Design the shaft of a drone's hanging outrunner motor. It locates the turning bell in two bearings; drive torque goes from the bell straight to the propeller hub.

Heights are from the lower face of the lower bearing, up positive:
- Bearings 696, 6 mm bore, at 0 to 5 and 17 to 22 mm. Their inner rings are pressed on.
- Aluminium bell with a 5.97 mm bore from -7 to 0, pressed on.
- Propeller hub below the bell, centred by a 6.1 mm bore from -10.3 to -7.
- At rest the bell hangs from a DIN 6799 size 5 clip, 0.7 mm thick, on top of the upper bearing.

Lift of up to 44 N passes from the bell into the lower bearing. Fast forward flight bends the shaft once a turn, by an estimated 3.4 N m at up to 4,300 rpm. The motor is open to damp air. Quantity: 40,000 a year.

Fatigue decides the material. On a 6 mm shaft 3.4 N m gives 32 x 3,400 / (π x 6³) = 160 MPa, reversed every turn, and at 3,000 rpm that is 180,000 cycles an hour. Stainless steel 420 can be hardened for this load and resists damp without plating.

The shaft is turned from bar, hardened, then ground, since hardening would spoil a finished fit. One diameter of 6.004 mm serves everything: a light press in the bearings, 0.034 mm of interference in the bell and a sliding fit in the hub. With no steps, there is no shoulder to concentrate stress where the bending is highest. The bell's press fit ends there, though, and its edge multiplies the 160 MPa by 2 to 3, to between 320 and 480 MPa. Hardened to about 50 HRC, 420 stands some 600 MPa.

It is 34.5 mm long, from -10 to 24.5 mm, so 3 mm stands below the bell to centre the hub. The clip's groove is 5 mm across and 0.75 mm wide. It lies above the upper bearing, outside the bent length. Both ends have 0.3 mm chamfers for pressing.

The model, in build123d:

```python
"""Motor shaft. The lower face of the lower bearing is at z = -47; up is positive."""

import math
from build123d import *

CUT = Mode.SUBTRACT


def oblong(u0, u1, v0, v1):
    return [(u0, v0), (u1, v0), (u1, v1), (u0, v1)]


SEAT_Z = -25
BEARING = (6, 15, 5)  # 696
SHAFT_D = BEARING[0] + 0.004  # k5, hardened and ground
SHAFT_Z, CLIP_Z, CLIP_D, CLIP_T, CLIP_PLAY = (-57, -22.5), SEAT_Z, 5, 0.7, 0.05


def across(axis, level):
    return {"x": Plane.YZ.offset(level), "y": Plane.XZ.offset(-level), "z": Plane.XY.offset(level)}[axis]


def outline(points, inset=0.0, r=0.0):
    """A sketch outline moved in by inset, with corners of radius r or of a point's third number."""
    corners = [Vector(p[0], p[1]) for p in points]
    hand = math.copysign(1, sum(a.cross(b).Z for a, b in zip(corners, corners[1:] + corners[:1])))
    arcs = []
    for k, (p, corner) in enumerate(zip(points, corners)):
        u, v = (corner - corners[k - 1]).normalized(), (corners[(k + 1) % len(corners)] - corner).normalized()
        turn = hand * math.atan2(u.cross(v).Z, u.dot(v))
        corner = corner + Vector(0, 0, hand).cross(u + v) * (inset / (1 + u.dot(v)))
        radius = p[2] if len(p) > 2 else r
        radius = radius and max(radius - math.copysign(1, turn) * inset, 0.5)
        run = radius * abs(math.tan(turn / 2))
        arcs.append((corner - u * run, corner + (v - u).normalized() * (radius / math.cos(turn / 2) - radius), corner + v * run) if radius else (corner,))
    edges = []
    for arc, following in zip(arcs, arcs[1:] + arcs[:1]):
        edges += [Edge.make_three_point_arc(*arc)] if len(arc) > 1 else []
        edges.append(Edge.make_line(arc[-1], following[0]))
    return Wire(edges)


def revolved(profile):
    return Solid.revolve(Plane.XZ * Face(outline(profile)), 360, Axis.Z)


def turned(profile, spots=((0, 0),), axis="z", mode=Mode.ADD):
    """A revolved profile (radius, level) at each spot."""
    lay = {"x": Rot(Y=90), "y": Rot(X=-90), "z": Rot()}[axis]
    solid = revolved(profile)
    add([Pos(across(axis, 0).from_local_coords(tuple(spot))) * lay * solid for spot in spots], mode=mode)


def pegs(spots, d, start, end, draft=0.0, axis="z", mode=Mode.ADD):
    """Bosses or holes, d across at start, that narrow by their draft."""
    turned([(0, start), (d / 2, start), (d / 2 - draft * abs(end - start), end), (0, end)], spots, axis, mode)


def disc(d, start, end, draft=0.0, axis="z", mode=Mode.ADD):
    pegs([(0, 0)], d, start, end, draft, axis, mode)


r, (z0, z1) = SHAFT_D / 2, SHAFT_Z
with BuildPart() as shaft:
    disc(2 * r, z0, z1)
    chamfer(shaft.edges().filter_by(GeomType.CIRCLE), 0.3)
    turned(oblong(CLIP_D / 2, r + 1, CLIP_Z, CLIP_Z + CLIP_T + CLIP_PLAY), mode=CUT)  # groove for DIN 6799 5

result = shaft.part
```
